- Turns the steered wheel of a driverless truck through ±105 degrees.
- Torque: 430 N m rated, 860 N m peak.
- Driven by a pinion of 18 teeth, module 3, 20 degrees, 32 mm wide, at 162 mm between centres. The pinion's top is level with the slewing ring's underside.
- Above: the slewing ring's turning inner race, bore 115, with twelve M8 threads on a 139 mm circle. Its fixed outer race begins at 178 mm diameter, level with the inner one, and must not be touched.
- Below: the wheel carrier, clamped by the same twelve screws.
- Five motor leads rise through the middle, up to 40 mm off the axis, in a rubber grommet.
- A sensor above the gear needs a screwed-on steel target, 127 mm from the axis, that never meets the pinion.
- Greased, indoors. 60 a year.

The centre distance sets the teeth: 2 x 162 / 3 - 18 = 90, a 5:1 step. At peak torque the tooth force is 860 / 0.135 = 6.4 kN. With an 18 mm face the root sees about 6,400 / (18 x 3 x 0.44) = 270 MPa, which suits 42CrMo4. The blank is turned and the teeth are hobbed.

A boss of 166 mm diameter, 2 mm high, bears on the inner race and holds the gear's face off the fixed one. Above it a 3 mm spigot enters the 115 mm bore with 0.04 mm of play. The spigot sets the gear's centre, so the mesh does not depend on screws in clearance holes.

The 100 mm bore leaves room for the leads and enough rubber round them. Twelve 9 mm holes pass the screws.

The target's M5 thread is blind and sits below a tooth, 118 degrees from the pinion with the wheel straight, so 105 degrees of steering never brings it there.

The part in FreeCAD (millimetres):

```python
"""Ring gear."""

import FreeCAD as App
import Part
from FreeCAD import Vector
from math import acos, cos, pi, radians, sin, tan

SLEW_BORE = 115
SLEW_RACE = 178
SLEW_PCD = (139, 217)
SLEW_BOLTS = 12
SLEW_SEAT = 3
SEAT_PLAY = 0.04
MODULE = 3
GEAR_TEETH = 90
BACKLASH = 0.15
GEAR_W = 18
GEAR_BOSS = 2
GEAR_BORE = 100
INDEX_R = 127
INDEX_ANGLE = 152
PITCH = {3: 0.5, 4: 0.7, 5: 0.8, 6: 1, 8: 1.25, 10: 1.5, 12: 1.75, 16: 2}
CLEAR = {3: 3.4, 4: 4.5, 5: 5.5, 6: 6.6, 8: 9, 10: 11, 12: 13.5, 16: 17.5}
INDEX_HOLE = (INDEX_R * cos(radians(INDEX_ANGLE)), INDEX_R * sin(radians(INDEX_ANGLE)))


def circle_of(pcd, count, start=0):
    """Points on a pitch circle."""
    return [(pcd / 2 * cos(radians(start + 360 * k / count)), pcd / 2 * sin(radians(start + 360 * k / count))) for k in range(count)]


def drill(part, z, points, d, depth):
    """Holes into the part, down from a face at height z."""
    return part.cut([Part.makeCylinder(d / 2, depth, Vector(x, y, z - depth)) for x, y in points])


def drill_blind(part, z, points, d, depth):
    """Holes that end in the drill's point."""
    part = drill(part, z, points, d, depth)
    return part.cut([Part.makeCone(d / 2, 0, 0.3 * d, Vector(x, y, z - depth), Vector(0, 0, -1)) for x, y in points])


def tap_blind(part, z, points, d, depth):
    """Blind threads in the part, drilled three pitches deeper."""
    part = drill(part, z, points, d, depth)
    return drill_blind(part, z, points, d - PITCH[d], depth + 3 * PITCH[d])


def teeth(count):
    """The outline of an involute spur gear of 20 degrees, with a tooth on +x."""
    pitch = MODULE * count / 2
    base, tip, root = pitch * cos(radians(20)), pitch + MODULE, pitch - 1.25 * MODULE
    involute = lambda r: tan(acos(base / max(r, base))) - acos(base / max(r, base))
    half = lambda r: (pi * MODULE / 2 - BACKLASH) / (2 * pitch) + involute(pitch) - involute(r)
    at = lambda r, a: Vector(r * cos(a), r * sin(a), 0)
    start, step = max(base, root), 2 * pi / count
    radii = [start + (tip - start) * f for f in (0, 0.1, 0.3, 0.6, 1)]

    def flank(a, s):
        curve = Part.BSplineCurve()
        curve.interpolate([at(r, a + s * half(r)) for r in radii])
        return curve.toShape()

    edges = []
    for a in (k * step for k in range(count)):
        if root < base:
            edges.append(Part.makeLine(at(root, a - half(root)), at(base, a - half(base))))
        edges.append(flank(a, -1))
        edges.append(Part.Arc(at(tip, a - half(tip)), at(tip, a), at(tip, a + half(tip))).toShape())
        edges.append(flank(a, 1))
        if root < base:
            edges.append(Part.makeLine(at(base, a + half(base)), at(root, a + half(root))))
        edges.append(Part.Arc(at(root, a + half(root)), at(root, a + step / 2), at(root, a + step - half(root))).toShape())
    return Part.Face(Part.Wire(edges))


INNER_RING = circle_of(SLEW_PCD[0], SLEW_BOLTS, 180 / SLEW_BOLTS)


def make_ring_gear():
    """Its spigot centres it in the slewing ring. Origin on the axis, in the lower face; with the wheel straight, the pinion stands toward -y"""
    gear = teeth(GEAR_TEETH).extrude(Vector(0, 0, GEAR_W))
    boss = Part.makeCylinder(SLEW_RACE / 2 - 6, GEAR_W + GEAR_BOSS)
    spigot, top = (SLEW_BORE - SEAT_PLAY) / 2, GEAR_W + GEAR_BOSS + SLEW_SEAT
    seat = Part.makeCylinder(spigot, top - 0.5)
    lead_in = Part.makeCone(spigot, spigot - 0.5, 0.5, Vector(0, 0, top - 0.5))
    part = gear.multiFuse([boss, seat, lead_in]).removeSplitter()
    part = drill(part, top + 1, [(0, 0)], GEAR_BORE, top + 2)
    part = drill(part, top + 1, INNER_RING, CLEAR[8], top + 2)
    return tap_blind(part, GEAR_W, [INDEX_HOLE], 5, 10)


result = make_ring_gear()
Part.show(result)
```
